- Stands a satellite antenna's mast upright on one of a drone's arms.
- Arm: an octagonal aluminium extrusion, 36 mm across its level and upright flats, which are 16 mm wide. Don't drill it.
- Room: 45 mm of bare arm between two larger fittings. One end of the arm is free when this part is fitted.
- Mast: a 6 mm carbon rod, standing over the arm's centre line. It may be bonded in.
- Antenna: 45 g, its base 112 mm above the arm's axis.
- Load: a knock of 10 N sideways at the antenna's base.
- The antenna holds a compass, so its heading must not drift.
- Weather and fertiliser mist; 3,000 a year.

The octagon itself keeps the mast upright: a collar of the same section can't turn on the arm. Drawn tight against the upright flats, it can't swivel on them either. It slides on from the free end, and one M3 screw under the arm closes a 1.6 mm slit. The arm needs no hole.

The part is moulded in PA6-GF30. The collar is 12 mm wide along the arm, well within the 45 mm, and 3 mm thick.

On top stands a boss of 11.5 mm with a socket 20 mm deep. The socket is 6.2 mm at its floor and opens to about 6.6 mm, which frees the mould's core and leaves room for adhesive round the rod. A knock of 10 N acts 91 mm above the boss's root: 910 N mm on 137 mm3 is 7 MPa. The rod stands on the collar's wall, so the antenna's height doesn't depend on the glue. Its heading does: rod and socket are both round, and only the adhesive keeps the one from turning in the other. So the rod must be bonded in, and the antenna held to its heading until the glue has set.

CAD program (CadQuery, mm):

```python
"""Mast foot."""

from math import radians, tan
import cadquery as cq

DRAFT = 1
M3_CLEAR = 3.4
ARM_AF, ARM_FLAT = 36, 16
MAST_D = 6


def mirrored(half):
    """A closed outline from its half above the x axis."""
    return [*half, *((x, -y) for x, y in reversed(half) if y)]


def quartered(quarter):
    return mirrored([*quarter, *((-x, y) for x, y in reversed(quarter) if x)])


def octagon(grow=0):
    """The inner arm's section, grown all round."""
    a, b = ARM_AF / 2 + grow, ARM_FLAT / 2 + grow * tan(radians(22.5))
    return quartered([(a, b), (b, a)])


COLLAR_EAR = 5
FOOT_W, FOOT_SCREW_Z, MAST_FROM = 12, -26, ARM_AF / 2 + 3
drilled = True

collar = cq.Workplane("YZ").polyline(octagon(3)).close().extrude(FOOT_W / 2, both=True, taper=DRAFT)
ears = (
    cq.Workplane("YZ")
    .center(0, FOOT_SCREW_Z + 1)
    .rect(2 * COLLAR_EAR, 12)
    .extrude(FOOT_W / 2, both=True, taper=0.55)
)
socket = cq.Workplane("XY", origin=(0, 0, MAST_FROM - 1)).circle((FOOT_W - 0.5) / 2).extrude(21)
mast = cq.Workplane("XY", origin=(0, 0, MAST_FROM)).circle((MAST_D + 0.2) / 2).extrude(20, taper=-0.55)
arm = cq.Workplane("YZ").polyline(octagon()).close().extrude(FOOT_W, both=True)
slit = cq.Workplane("YZ").center(0, FOOT_SCREW_Z).rect(1.6, 20).extrude(FOOT_W, both=True)

foot = collar.union(ears).union(socket).cut(mast).cut(arm).cut(slit)
if drilled:
    screw = cq.Workplane("XZ", origin=(0, 0, FOOT_SCREW_Z)).circle(M3_CLEAR / 2).extrude(10, both=True)
    foot = foot.cut(screw)

result = foot
```
